The tiller arm of a walk-behind truck hinges between two upright cheeks on a swivelling boss. Design the cheek. Measure y forward from the swivel axis and z up from the boss's top.

- The boss's top is flat out to a radius of 44. The cheeks' inner faces stand 51 apart, evenly about the axis.
- The hinge is a 16 mm pin at y −12, z 37.
- The arm is 50 wide and 35 deep, centred on the hinge, and runs on 26 below it.
- It must stop leaning 5° to the rear, and again when lowered rearwards to horizontal. A 12 mm cross pin is available as the stop.
- A driver may pull with 200 N, 390 from the hinge.
- Indoor use; two per truck, 240 a year.

One stop pin can do both jobs if it touches the arm's front wall above the hinge when upright, and the same wall's tail when lowered. It then lies 17.5 + 6 = 23.5 mm from the hinge, square to the wall in both positions. That puts it at y 9.5, z 60.5, where it meets the wall 21.5 mm from the hinge, inside the tail's 26.

The driver's pull becomes 200 × 390 / 21.5 = 3.6 kN, or 1.8 kN a cheek. On 8 mm plate that is 19 MPa in the pin's hole. I laser-cut the cheek from S355, weld it to the boss, and ream the holes of both cheeks in line afterwards so that the pins run true. The program draws the holes finished, at 16 and 12 mm, so the laser must cut them 0.5 mm smaller to leave the reamer some metal.

The plate is 62 wide with a rounded top, which leaves 5 mm round the stop pin. Its foot narrows to 56, because the full width would overhang the boss.

The part in build123d (millimetres):

```python
"""Tiller cheek, drawn flat: x points forward from the swivel axis, and y up from the floor, with the boss's top at 868."""

import math
from functools import cache
from build123d import *

FAR = 3000
SMALL_PIN_D = 16
BOSS_TOP = 868
TILLER_Y, TILLER_Z, TILLER_LEAN, TILLER_SWING = -12, 905, 5, 85
ARM_D = 35
TILLER_CHEEK_T = 8
TILLER_CHEEK_R = 31
TILLER_STOP_D = 12


def slope(degrees):
    return math.tan(math.radians(degrees))


def outline(*corners):
    """A face from its corners (u, v), or (u, v, radius) where they are rounded."""
    if sum(a[0] * b[1] - b[0] * a[1] for a, b in zip(corners, (*corners[1:], corners[0]))) < 0:
        corners = corners[::-1]
    points, runs = [Vector(c[0], c[1]) for c in corners], []
    for k, (corner, point) in enumerate(zip(corners, points)):
        if len(corner) < 3 or corner[2] <= 0:
            runs.append([point])
            continue
        back, on = (points[k - 1] - point).normalized(), (points[(k + 1) % len(points)] - point).normalized()
        half = math.acos(back.dot(on)) / 2
        reach = corner[2] / math.tan(half)
        runs.append([point + back * reach, point + (back + on).normalized() * (corner[2] / math.sin(half) - corner[2]), point + on * reach])
    edges = []
    for run, following in zip(runs, (*runs[1:], runs[0])):
        if len(run) == 3:
            edges.append(Edge.make_three_point_arc(*run))
        if (following[0] - run[-1]).length > 1e-6:
            edges.append(Edge.make_line(run[-1], following[0]))
    return Face(Wire(edges))


def rod(d, z0, z1, points=((0, 0),), plane=Plane.XY, mode=Mode.ADD):
    with Locations(*[plane.location * Pos(u, v, z0) for u, v in points]):
        Cylinder(d / 2, z1 - z0, align=(Align.CENTER, Align.CENTER, Align.MIN), mode=mode)


def holes(d, points=((0, 0),), plane=Plane.XY, z0=-FAR, z1=FAR):
    rod(d, z0, z1, points, plane, Mode.SUBTRACT)


ARM_PLACE = Pos(0, TILLER_Y, TILLER_Z) * Rot(TILLER_LEAN, 0, 0)
STOP_OFFSET = (ARM_D + TILLER_STOP_D) / 2
TILLER_STOP = (ARM_PLACE * Pos(0, STOP_OFFSET, STOP_OFFSET * slope(TILLER_SWING / 2))).position  # one pin stops the arm up and down


@cache
def make_tiller_cheek():
    r = TILLER_CHEEK_R
    with BuildPart() as cheek:
        extrude(outline((-r + 3, BOSS_TOP), (r - 3, BOSS_TOP), (r, BOSS_TOP + 6), (r, 942, r - 1), (-r, 942, r - 1), (-r, BOSS_TOP + 6)), TILLER_CHEEK_T)
        holes(SMALL_PIN_D, [(TILLER_Y, TILLER_Z)])
        holes(TILLER_STOP_D, [(TILLER_STOP.Y, TILLER_STOP.Z)])
    return cheek.part


result = make_tiller_cheek()
```
